Fifteen M6 tube fittings screw into this plate, which presses a soft valve block (198 × 28) and hangs it behind a cabinet window. Datum: window centre on the front's outer face; y up. The sheet is 1.5 thick, the window 205 × 27; the block begins 7 behind the datum.

Fittings: x = -84 to 84, pitch 12, at y = -6, but the middle of each three at y = -3. Clamp screws M2.5, 240 N each: x = -90 to 90, pitch 12, at y = 7.5; x = ±94 and -78 to 78, pitch 12, at y = -9. Dowels of 3 mm stand 4 out of the block at (-94, -1.5) and (94, 1).

M4 screws enter from outside at x = -70, 0, 70, y = 18. M4 weld studs, feet up to 5.7 × 1.4, stand inside at (±50, -20.5). A 1 mm gutter covers the sheet below y = -14. Solvent drips; hands push the fittings. 30 yearly.

The block is too soft for fitting threads, so the plate carries them and spreads 32 × 240 = 7,680 N of clamping. Stainless 304 bears the solvent drips. It is milled in two set-ups and passivated.

The middle, 198 × 25, is 7 thick and stands flush in the window, with 1 mm free above and below. The upper flange is 5.5 thick, to lie on the inside of the 1.5 sheet. The lower is 4.5, because the gutter lies between. They end at y = 24 and -26, beyond the M4 fixings. Three screws above and two studs below keep a push on the fittings from tilting the plate.

Reliefs 8.5 across and 1.5 deep clear the studs' feet. The stud holes are 5.5 wide, which lets a welded stud stand 0.75 off its place. That is too wide for a bare M4 nut: its face may be only 5.9 across, which leaves a rim of 0.2 to bear on. So each nut gets an M4 washer, 9 across and 0.8 thick, under it. Washer and 3.2 nut take 4 of the stud beyond the flange; a stud 10 long, less 5.5 for gutter and flange, gives 4.5. One dowel has a round hole, the other a slot, so that the plastic block can grow lengthwise.

The part in CadQuery (millimetres):

```python
"""Upper port plate. Its raised face stands flush in the window; its lower flange lies on the gutter.

Here y points down and z into the cabinet; z = 0 is the face on the block, 7 behind the brief's datum.
"""

import cadquery as cq

CLEARANCE = {2.5: 2.9, 3: 3.4, 4: 4.5, 5: 5.5}
SHEET = 1.5
WINDOW_SCREW_PITCH, WINDOW_SCREW_RISE = 70, 18
PORT_D = 6
PLATE_T = 7
DOWEL_HOLE_D = 3.1
DOWEL_SLOT = 4.1
DOWEL_REACH = 4
UPPER_L, UPPER_FACE_H = 198, 25
UPPER_FLANGE = (-24, 26)
BLOCK_STUD_X = 50
BLOCK_STUD_DROP = 20.5
STUD_RELIEF = (8.5, 1.5)
GUTTER_T = 1
UPPER_PITCH, UPPER_VALVE_Y, UPPER_PORT_Y = 12, 3, 6
UPPER_PORTS = [((i - 7) * UPPER_PITCH, UPPER_VALVE_Y if i % 3 == 1 else UPPER_PORT_Y) for i in range(15)]
UPPER_SCREWS = [((i - 7.5) * UPPER_PITCH, -7.5) for i in range(16)] + [(x, 9) for x in (-94, *((i - 6.5) * UPPER_PITCH for i in range(14)), 94)]
UPPER_DOWELS = [(-94, 1.5), (94, -1)]

window_screws = [(k * WINDOW_SCREW_PITCH, -WINDOW_SCREW_RISE) for k in (-1, 0, 1)]
block_studs = [(side * BLOCK_STUD_X, 0) for side in (-1, 1)]


def dowel_holes(plate, dowels, depth):
    """A round hole, and a slot that lets the block grow with heat."""
    return (
        plate
        .pushPoints(dowels[:1]).circle(DOWEL_HOLE_D / 2).cutBlind(-depth)
        .pushPoints(dowels[1:]).slot2D(DOWEL_SLOT, DOWEL_HOLE_D).cutBlind(-depth)
    )


def port_plate_holes(plate, port_spots, screws, dowels):
    plate = (
        plate
        .pushPoints(port_spots).hole(PORT_D)
        .pushPoints(screws).hole(CLEARANCE[2.5])
    )
    return dowel_holes(plate, dowels, DOWEL_REACH + 0.5)


under = PLATE_T - SHEET - GUTTER_T
plate = cq.Workplane("XY").rect(UPPER_L, UPPER_FACE_H).extrude(-PLATE_T)
for edge, t in zip(UPPER_FLANGE, (PLATE_T - SHEET, under)):
    plate = plate.union(cq.Workplane("XY").center(0, edge / 2).rect(UPPER_L, abs(edge)).extrude(-t))
plate = port_plate_holes(plate, UPPER_PORTS, UPPER_SCREWS, UPPER_DOWELS)
plate = plate.pushPoints(window_screws).hole(4)

underside = cq.Plane(origin=(0, BLOCK_STUD_DROP, -under), xDir=(1, 0, 0), normal=(0, 0, -1))
plate = (
    plate.copyWorkplane(cq.Workplane(underside))
    .pushPoints(block_studs)
    .cboreHole(CLEARANCE[5], STUD_RELIEF[0], STUD_RELIEF[1])  # wide for the welded studs: an M4 washer goes under each nut
)

result = plate
```
